- What it does: holds the side panels of a laser cutter to its welded bed, with one screw from above and one from the side.
- Datum: outer face and top edge of the bed's side tube, which is 150 high and has corners rounded by 20.
- Upper panel: its flange rests on the lug at 16 above the tube's top. M5 screw from above, 11 out from the tube's face.
- Lower panel and a trim strip, 4 mm together, lie against the lug 22 out from the tube's face. M5 screw from outside, 105 below the tube's top.
- Load: up to 150 N of panel and cable-tray weight, plus people leaning on the panels.
- Panels come off for service many times; both threads must last.
- The bed is painted after welding.
- Volume: 4,400 a year.

Two screw seats at right angles, 16 above the tube and 22 out from it, suggest a solid block rather than a bracket. A folded bracket would need two nuts and would spring when someone leans on the panel. Flat bar isn't stocked 22 thick, so I saw it from S235 flat bar, 30 x 25, mill one wide face down to 22, and weld it to the tube. Sawing, one milled face and two tapped holes suit 4,400 pieces a year.

The 22 thickness is the distance from tube to panel, so the block's own faces do the spacing. It is 136 long: 16 stands above the tube for the upper flange, and 120 runs down beside it. The tube's corner takes 20 of that, so 100 lies against the flat face for the weld. The lower end runs 15 past the side screw.

The top thread is 14 deep. The side one goes right through the 22 and is closed by the tube behind it. Both give an M5 more than its own diameter of thread. A load of 150 N is nothing for this section.

The part in OpenSCAD (millimetres):

```openscad
/* Skirt lug. The origin is the middle of its top end, 16 above the tube's top and 11 out from its face; x points away from the tube.
SILL and LUG_SCREW_Z are heights above the floor. */

$fn = 96;

T = 2;
SILL = 738;  // top of the side skirts
LUG = [22, 30, 136];
LUG_SCREW_Z = 615;
eps = 0.01;

difference() {
    translate([-LUG[0] / 2, -LUG[1] / 2, -LUG[2]])
        cube(LUG);

    translate([0, 0, -14])
        cylinder(d = 5, h = 14 + eps);

    translate([0, 0, LUG_SCREW_Z - SILL + T])
        rotate([0, 90, 0])
            cylinder(d = 5, h = LUG[0] + 2 * eps, center = true);
}
```
